Users drop a plastic vial rack onto a robot's tray by hand, and the robot then needs to find each vial. Small blocks at two opposite corners of each rack set its place. Datum: the block's centre, on top of the 12 mm foot that carries it.

- The rack has a square-cornered notch. Its two walls stand 7.4 mm from the datum in x and 5.4 mm in y.
- The rack may arrive 2 mm off and must slide into place.
- An M3 thread lies below, on the datum's axis. No screw head may stand up to catch the rack.
- Thousands of rack changes, wiped with solvent.
- Four per machine, 1,200 a year.

The block is 14 × 10 mm, which leaves 0.4 mm to each notch wall: free enough to drop in, close enough for the gripper. A 1.8 mm bevel runs round the top. With the gap it catches a rack that is 2.2 mm off, just over the 2 mm asked.

Height is 6 mm. A 3.2 mm counterbore sinks an M3 cap head just below the top and leaves 2.8 mm of metal under it. The 6 mm counterbore nearly fills the bevelled top, leaving a rim of only 0.2 mm at the long sides; a taller bevel would break into it.

Aluminium keeps these edges through many rack changes better than a soft plastic would. The block is milled, with upright corners rounded to 2 mm, and tumbled so that nothing scratches the rack.

The part in CadQuery (millimetres):

```python
"""Rack locator. Its bevel leads the rack in."""

import cadquery as cq

LOCATOR = (14, 10, 6)
LOCATOR_LEAD = 1.8

locator = (
    cq.Workplane("XY")
    .box(*LOCATOR, centered=(True, True, False))
    .edges("|Z")
    .fillet(LOCATOR_LEAD + 0.2)
    .faces(">Z")
    .edges()
    .chamfer(LOCATOR_LEAD)
    .faces(">Z")
    .workplane(origin=(0, 0, LOCATOR[2]))
    .cboreHole(3.4, 6, 3.2)
)

result = locator
```
